This base plate earths and closes the frame of a robot that hangs from a deck, 400 a year; places are (x,y) in mm from its centre. On it stand two uprights (M5 at (±44,64) and (±60,64), 4 mm dowels at (±52,60) and (±52,68)), three posts bringing 350 N (8 mm spigots, M4, at (20.2,89.9), (−20.2,54.1), (85.1,−24.2)), and, on M3, a board (−43±21,−4±44), a cable anchor (−81±6,27) and a valve (±18 along 45° about (52,−58)) with a 10 mm switch hanging at (45.6,−64.4). D-sub shells B and C lie along y at (−2,−8) and (20,−8), beside an M5 hose fitting at (38,−18); the cover, 199.6 mm inside, takes twelve M3 screws 5.5 mm up, from 21.5°; from below, drivers reach six M5 screws at radius 91 (30, 60, 120, 150, 240, 335°) and four on a 32 mm circle round (67.9,−4.8), from 41.5°, and displaced air leaves there.

Many accurate seats on one disc, at 400 a year, suit 6061-T6 plate milled in three set-ups: top, underside and rim. Nickel plating keeps the surface conductive for the earth.

The disc is 199.6 mm across, to fill the cover, and 14 mm thick. That takes M3 threads in the rim, and lets the upright screws' heads sink 8.5 mm with 5.5 mm left under them. A recess 9 mm deep shelters both connectors and the hose fitting; its 5 mm floor has the standard D-sub cut-outs and the jack screws' threads.

Each post gets a bored seat 8 mm wide and 2.5 mm deep, so the bore places it and the M4 thread only clamps. Under the six distant screws are 10 mm holes: a driver passes, and together they give 471 mm² for the air. Four 7 mm holes admit the key for the other screws. The valve's switch hangs in a 12 mm opening that narrows into a slot for its lead.

The part in CadQuery (millimetres):

```python
"""Bottom plate."""

import math
import cadquery as cq

PITCH = {2.5: 0.45, 3: 0.5, 4: 0.7, 5: 0.8, 6: 1}
CLEARANCE = {2.5: 2.9, 3: 3.4, 4: 4.5, 5: 5.5, 6: 6.6}
COUNTERBORE = {3: 6.5, 4: 8, 5: 9.5}
DOWEL_D = 4
BODY_D = 202
COVER_T = 1.2
PLATE_D = BODY_D - 2 * COVER_T
BOTTOM_T = 14
COVER_ANGLE = 21.5
COVER_SCREWS = 12
COVER_ROWS = (5.5, 360)
FLANGE_SCREW_R, FLANGE_SCREW_ANGLES, VENT_D = 91, (30, 60, 120, 150, 240, 335), 10
UPRIGHT_SCREWS, UPRIGHT_DOWELS = [(44, 64), (60, 64)], [(52, 60), (52, 68)]
RECESS, RECESS_DEPTH = (-12, -47, 44, 31), 9
SIGNAL_SUB, POWER_SUB = (-2, -8, 47.04), (20, -8, 63.5)  # x, y, screw spacing of D-sub shells B and C
SUB_CUT_OUTS = [(44.3, 13, 2.1), (60.7, 13, 2.1)]
SUB_TAPER = 10
INLET_AT, VALVE_AT, VALVE_ANGLE, VALVE_HOLES = (38, -18), (52, -58), 45, 36
GAUGE_X = -9
GAUGE_D = 10
GAUGE_LEAD = 13
BOARD_AT = (-43, -4)
BOARD_W = 50
BOARD_L = 96
BOARD_INSET = 4
LOOP_X = -71
CLAMP_L = 38
GUIDE_Y = 18
GUIDE_T = 3
TAIL_W = 18
ANCHOR_L = 12
ANCHOR_SCREW_X = 6
SCREW_Y = 72
DRIVE_ANGLE = -48.5
DRIVE_CENTRES = 102.5
DRIVE_TAIL = 26
KEY_HOLE = 7
POST_SPIGOT = (8, 2)
DRIVE_POSTS = [(0, 27), (0, -27), (DRIVE_CENTRES + DRIVE_TAIL, 0)]  # all outside the belt, which comes off between them
MOTOR_CIRCLE = 32
DRIVE = cq.Location((0, SCREW_Y, 0), (0, 0, 1), DRIVE_ANGLE)
LIFT_MOTOR = DRIVE * cq.Location((DRIVE_CENTRES, 0, 0))
VALVE = cq.Location((*VALVE_AT, 0), (0, 0, 1), VALVE_ANGLE)
BOARD = cq.Location((*BOARD_AT, 0))
ANCHOR = cq.Location((LOOP_X - (CLAMP_L - TAIL_W) / 2, GUIDE_Y + GUIDE_T + ANCHOR_L / 2, 0))


def polar(radius, angle):
    return radius * math.cos(math.radians(angle)), radius * math.sin(math.radians(angle))


def within(place, points):
    """The x and y of points that are given in a place's own frame."""
    return [(place * cq.Location((x, y, 0))).toTuple()[0][:2] for x, y in points]


def both_sides(points):
    return [(s * x, y) for s in (1, -1) for x, y in points]


def tapped(size, depth):
    """A blind tapped hole, down from the origin."""
    thread, core = size / 2, (size - PITCH[size]) / 2
    end = depth + 3 * PITCH[size]
    return (
        cq.Workplane("XZ")
        .polyline([(0, 0), (thread, 0), (thread, -depth), (core, -depth), (core, -end), (0, -end - 0.6 * core)])
        .close()
        .revolve(360, (0, 0, 0), (0, 1, 0))
    )


def link(r0, r1, length):
    """Two circles on the x axis and the tangents between them."""
    angle = math.degrees(math.acos((r0 - r1) / length))
    (x0, y0), (x1, y1) = polar(r0, angle), polar(r1, angle)
    return (
        cq.Workplane("XY")
        .moveTo(x0, y0)
        .threePointArc((-r0, 0), (x0, -y0))
        .lineTo(length + x1, -y1)
        .threePointArc((length + r1, 0), (length + x1, y1))
        .close()
        .extrude(BOTTOM_T)
    )


def d_shape(length, height, radius):
    """The cut-out for a D-sub shell, along y, with its long side toward -x."""
    long = length / 2 + radius * (1 / math.tan(math.radians(45 - SUB_TAPER / 2)) - 1)
    short = long - height * math.tan(math.radians(SUB_TAPER))
    return (
        cq.Workplane("XY")
        .polyline([(-height / 2, -long), (height / 2, -short), (height / 2, short), (-height / 2, long)])
        .close()
        .extrude(BOTTOM_T)
        .edges("|Z")
        .fillet(radius)
    )


COVER_ANGLES = [COVER_ANGLE + k * 360 / COVER_SCREWS for k in range(COVER_SCREWS)]
FLANGE_SCREWS = [polar(FLANGE_SCREW_R, a) for a in FLANGE_SCREW_ANGLES]
BOARD_SCREWS = both_sides([(BOARD_W / 2 - BOARD_INSET, s * (BOARD_L / 2 - BOARD_INSET)) for s in (1, -1)])
ANCHOR_SCREWS = both_sides([(ANCHOR_SCREW_X, 0)])
POST_SEAT = POST_SPIGOT[1] + 0.5
VALVE_SCREWS = both_sides([(VALVE_HOLES / 2, 0)])
LIFT_MOTOR_SCREWS = [polar(MOTOR_CIRCLE / 2, a) for a in (0, 90, 180, 270)]
SUB_SCREWS = [(x, y + s * spacing / 2) for x, y, spacing in (SIGNAL_SUB, POWER_SUB) for s in (1, -1)]

x0, y0, x1, y1 = RECESS
recess = (
    cq.Workplane("XY")
    .box(x1 - x0, y1 - y0, RECESS_DEPTH, centered=False)
    .edges("|Z")
    .fillet(8)
    .translate((x0, y0, 0))
)
plate = cq.Workplane("XY").circle(PLATE_D / 2).extrude(BOTTOM_T).cut(recess)

for sub, cut_out in zip((SIGNAL_SUB, POWER_SUB), SUB_CUT_OUTS):  # standard cut-outs for D-sub shells B and C
    plate = plate.cut(d_shape(*cut_out).translate((sub[0], sub[1], 0)))

# for the vacuum switch and its lead
gauge_x, gauge_y = within(VALVE, [(GAUGE_X, 0)])[0]
gauge = link(GAUGE_D / 2 + 1, 3.5, GAUGE_LEAD).rotate((0, 0, 0), (0, 0, 1), VALVE_ANGLE - 90)
plate = plate.cut(gauge.translate((gauge_x, gauge_y, 0)))

# upright screws, with their heads in the underside
plate = (
    plate.copyWorkplane(cq.Workplane("XY"))
    .pushPoints(both_sides(UPRIGHT_SCREWS))
    .circle(COUNTERBORE[5] / 2)
    .cutBlind(8.5)
)

plate = (
    plate.copyWorkplane(cq.Workplane("XY", origin=(0, 0, BOTTOM_T)))
    .pushPoints(both_sides(UPRIGHT_SCREWS))
    .hole(CLEARANCE[5])
    # upright dowels
    .pushPoints(both_sides(UPRIGHT_DOWELS))
    .hole(DOWEL_D + 0.02)
    # drive posts and their seats
    .pushPoints(within(DRIVE, DRIVE_POSTS))
    .cboreHole(4, POST_SPIGOT[0], POST_SEAT)
    # key holes: the lift belt is tensioned through them
    .pushPoints(within(LIFT_MOTOR, LIFT_MOTOR_SCREWS))
    .hole(KEY_HOLE)
    # A driver reaches the flange's screws through these. They also let the air that the column displaces out under the deck, away from the wafers
    .pushPoints(FLANGE_SCREWS)
    .hole(VENT_D)
    # jack screws
    .pushPoints(SUB_SCREWS)
    .hole(3)
    # vacuum inlet
    .pushPoints([INLET_AT])
    .hole(5)
)

# board posts, guide anchor and valve
top_screw = tapped(3, 7).val()
plate = (
    plate.copyWorkplane(cq.Workplane("XY", origin=(0, 0, BOTTOM_T)))
    .pushPoints(within(BOARD, BOARD_SCREWS) + within(ANCHOR, ANCHOR_SCREWS) + within(VALVE, VALVE_SCREWS))
    .cutEach(lambda loc: top_screw.moved(loc), True)
)

# cover screws
cover_screw = tapped(3, 6).rotate((0, 0, 0), (0, 1, 0), 90).translate((PLATE_D / 2, 0, COVER_ROWS[0]))
for angle in COVER_ANGLES:
    plate = plate.cut(cover_screw.rotate((0, 0, 0), (0, 0, 1), angle))

result = plate
```
